The handle arm of a table spice mill is the piece people notice first, so some ornament is wanted. It turns the spindle and carries an upright knob.

Heights are from the top of the bearing collar it rides on, a flat ring about 10 mm across. The spindle has a 4.94 mm square that slides up and down through the arm. The setting nut, 13.6 mm across, presses on the arm at 8.5 mm. The knob stands on a spool with a 19 mm foot. Its M5 pin reaches 6 mm below the spool. The knob is 21.4 mm across, and its middle is 20.5 mm above the spool's foot. The bowl's rim, 50 mm across, lies 12.4 mm below the datum.

Grinding takes 0.6 N m, and the hand should need no more than 20 N, friction included. The knob must stay inside a 110 mm circle. A jam reaches 2 N m. No food contact; 1,000 a year.

An ornamental arm in small numbers points to a sand casting. No food touches it, so a leaded brass is allowed, and the arm is drawn in CC754S; a jam asks for a stronger one, as shown below. The parting is flat, the bosses have 3° of draft, and their faces are machined afterwards.

The knob's radius could lie between 30 and 44 mm. I choose 36 mm: 16.7 N in grinding, with some left for friction, and a 94 mm circle.

The hub is 12.6 mm across and 8.5 mm high, with a broached 5 mm square hole. It tapers to a 10 mm foot that matches the collar. The outer boss is 6 mm thick, tapped M5 right through, so the pin uses all its length. Its underside clears the bowl's rim by 10 mm.

In a jam 56 N pushes the knob 23 mm above the arm: 1,300 N mm, or about 80 MPa beside the outer boss, where the arm is about 6.2 by 5.2 mm. Sand-cast CC754S yields at about 80 MPa too, so nothing is in hand and a jam may leave the arm bent. The alloy must change: high-tensile brass CC765S, sand-cast to the same shape, yields at about 170 MPa, twice the stress. That needs a test. Bow, leaf and rib are ornament.

The model, in CadQuery:

```python
"""Crank. Heights are from its parting plane, 2.5 mm above the top of the collar."""

from math import cos, radians, sin, tan
import cadquery as cq

SQUARE = 5
M5 = 5
CRANK_R = 36
HUB_D, HUB_FOOT_D, HUB_UP, HUB_DOWN = 12.6, 10, 6, 2.5
BOSS_D, BOSS_FOOT_D, BOSS_UP, BOSS_DOWN, DRAFT = 13, 8.4, 1.5, 4.5, 3
RIB_D, RIB_FOOT_D, RIB_UP, RIB_DOWN, RIB_ANGLE = 3, 2, 5, 1.5, -105
ARM = [(1.5, -2, 6.5, 4, 2), (4.5, -5.5, 9.5, 4.4, 2), (7, -9.5, 12, 5.2, 2.6), (8.5, -13.5, 9.5, 4.4, 3.3),
       (11, -17, 6.8, 3.3, 3.7), (15.5, -19.3, 6, 3, 3.7), (21.5, -20.2, 5.8, 2.8, 3.6), (28, -18.9, 5.8, 2.7, 3.5),
       (34, -15.3, 6, 2.3, 3.7), (38.6, -9.5, 6.6, 1.3, 4.1), (39, -1.5, 5.6, 1.2, 3.6)]
SCROLL = [(5.5, -16, 2.6, 1.6, 1.6), (2.5, -12.5, 3.2, 3.4, 1.8), (1.5, -8.8, 3.4, 5, 1.8),
          (4.2, -5.4, 3.4, 5, 1.8), (7.5, -3.4, 3.4, 4, 1.8), (10.5, -5, 2.6, 2, 1.6)]


def polar(r, angle, z=0):
    return cq.Vector(r * cos(radians(angle)), r * sin(radians(angle)), z)


def limb(rows):
    """A cast bar with a crowned back, a crowned belly and a drafted band on each side."""
    points = [cq.Vector(x, y, 0) for x, y, *_ in rows]
    params = [0.0]
    for a, b in zip(points, points[1:]):
        params.append(params[-1] + (b - a).Length)
    path = cq.Edge.makeSpline(points, parameters=params)

    sections = []
    for point, param, (_, _, width, up, down) in zip(points, params, rows):
        ahead = path.tangentAt(param, mode="parameter")
        plane = cq.Plane(origin=point, xDir=cq.Vector(0, 0, 1).cross(ahead), normal=ahead)
        side, top, low = width / 2 - 0.15, up * 0.4, -down * 0.5
        section = (
            cq.Workplane(plane)
            .moveTo(side, top)
            .lineTo(width / 2, 0)
            .lineTo(side, low)
            .spline([(0, -down), (-side, low)], includeCurrent=True)
            .lineTo(-width / 2, 0)
            .lineTo(-side, top)
            .spline([(0, up), (side, top)], includeCurrent=True)
            .close()
        )
        sections.append(section.val())
    return cq.Workplane(obj=cq.Solid.makeLoft(sections))


def boss(d, foot_d, up, down):
    """A drafted round boss with a conical foot."""
    slope = tan(radians(DRAFT))
    return (
        cq.Workplane("XZ")
        .polyline([(0, -down), (foot_d / 2, -down), (d / 2, 0), (d / 2 - up * slope, up), (0, up)])
        .close()
        .revolve(360, (0, 0, 0), (0, 1, 0))
    )


def crank_blank():
    """The crank before its holes are cut, at finished height; the casting needs stock on the faces of hub and boss."""
    hub, end = boss(HUB_D, HUB_FOOT_D, HUB_UP, HUB_DOWN), boss(BOSS_D, BOSS_FOOT_D, BOSS_UP, BOSS_DOWN)
    rib = boss(RIB_D, RIB_FOOT_D, RIB_UP, RIB_DOWN)
    return (
        hub.union(limb(ARM))
        .union(limb(SCROLL))
        .union(end.translate((CRANK_R, 0, 0)))
        .union(rib.translate(polar(HUB_D / 2, RIB_ANGLE)))
    )


crank = (
    crank_blank()
    .cut(cq.Workplane("XY").box(SQUARE, SQUARE, 4 * HUB_UP))
    .cut(cq.Workplane("XY").center(CRANK_R, 0).circle(M5 / 2).extrude(2 * HUB_UP, both=True))
)

result = crank
```
